Three pedestals of a motion platform stand in a triangle on the floor. This part joins two of them and also protects cables on their way to the rear. Origin: its middle, on the level of the pedestals' floor plates; x along it, y toward the machine's centre, in mm.
- The floor plates offer M12 threads at x = ±1048, y = ±25.
- It must end within x = ±1090; castings stand beyond.
- The legs spread the pedestals: up to 12.5 kN of pull, or 24 kN if they hit their end stops.
- It must take two 16 mm cables, three 6 mm leads and a 25 mm hose. The cables enter at the ends, over clip-on rubber trim for a 4 mm wall, the hose through a grommet for a 32 mm hole in the inner side, at x = 830 or −830, 27 up.
- An earth lead needs an M6 thread on the outer side at x = ±995, 38 up.
- One design for all three sides; 108 a year.

A strut that is also a duct wants to be a closed section. I saw it from 100 × 60 × 4 box in S355, which leaves 92 × 52 mm inside for cables and hose.

The fixing screws have to sit inside the box, on its floor. Cutting both ends at 45° solves that: the underside is 2,150 mm long and the top 2,030, so the top wall ends 33 mm short of the screws and a key reaches them from above. The same slanted mouths let the cables in. In the cut end, across the two 13.5 mm holes, about 455 mm² of steel remain; 24 kN pulls it with 53 MPa. The screws pull at the underside, 7.5 mm below that section's centroid, and this bending brings the lower face to about 100 MPa, well under the steel's 355.

Hose and earth holes are drilled at both ends, so one piece fits any side. The screw and earth seats stay free of paint for a good contact.

CAD program (CadQuery, mm):

```python
"""Tie beam. The origin is in the middle of its section, 30 above the floor plates."""

import math
import cadquery as cq

CLEAR = {3: 3.4, 4: 4.5, 5: 5.5, 6: 6.6, 8: 9, 10: 11, 12: 13.5, 14: 15.5, 16: 17.5, 20: 22}
TIE_W = 100
TIE_H = 60
TIE_WALL = 4
TIE_CORNER = 8
TIE_HALF = 1075
TIE_CUT = 45
TIE_SCREWS = [(x, y) for x in (-1048, 1048) for y in (-25, 25)]  # M12, reached through the sloping ends
HOSE_HOLE, HOSE_HOLE_X, HOSE_HOLE_Z = 32, 830, 27  # in the tie beam's inner wall; one beam serves left and right
EARTH_X, EARTH_Z = 995, 38  # the M6 earth screw at each end of the outer wall


def hollow_square(w, h, wall, corner, length):
    outer = cq.Workplane("XY").box(length, w, h).edges("|X").fillet(corner)
    inner = cq.Workplane("XY").box(length, w - 2 * wall, h - 2 * wall).edges("|X").fillet(corner - wall)
    return outer.cut(inner)


# side view of the beam between its sloping ends
top_half = TIE_HALF - TIE_H * math.tan(math.radians(TIE_CUT))
side = (
    cq.Workplane("XZ")
    .polyline([(-TIE_HALF, -TIE_H / 2), (TIE_HALF, -TIE_H / 2), (top_half, TIE_H / 2), (-top_half, TIE_H / 2)])
    .close()
    .extrude(TIE_W, both=True)
)

screw_holes = (
    cq.Workplane("XY", origin=(0, 0, TIE_WALL - TIE_H / 2))
    .pushPoints(TIE_SCREWS)
    .circle(CLEAR[12] / 2)
    .extrude(-TIE_WALL)
)
hose_holes = (
    cq.Workplane("XZ", origin=(0, TIE_W / 2, 0))
    .pushPoints([(k * HOSE_HOLE_X, HOSE_HOLE_Z - TIE_H / 2) for k in (-1, 1)])
    .circle(HOSE_HOLE / 2)
    .extrude(TIE_WALL)
)
earth_holes = (
    cq.Workplane("XZ", origin=(0, -TIE_W / 2, 0))
    .pushPoints([(k * EARTH_X, EARTH_Z - TIE_H / 2) for k in (-1, 1)])
    .circle(6 / 2)
    .extrude(-TIE_WALL)
)

beam = (
    hollow_square(TIE_W, TIE_H, TIE_WALL, TIE_CORNER, 2 * TIE_HALF)
    .intersect(side)
    .cut(screw_holes)
    .cut(hose_holes)
    .cut(earth_holes)
)

result = beam
```
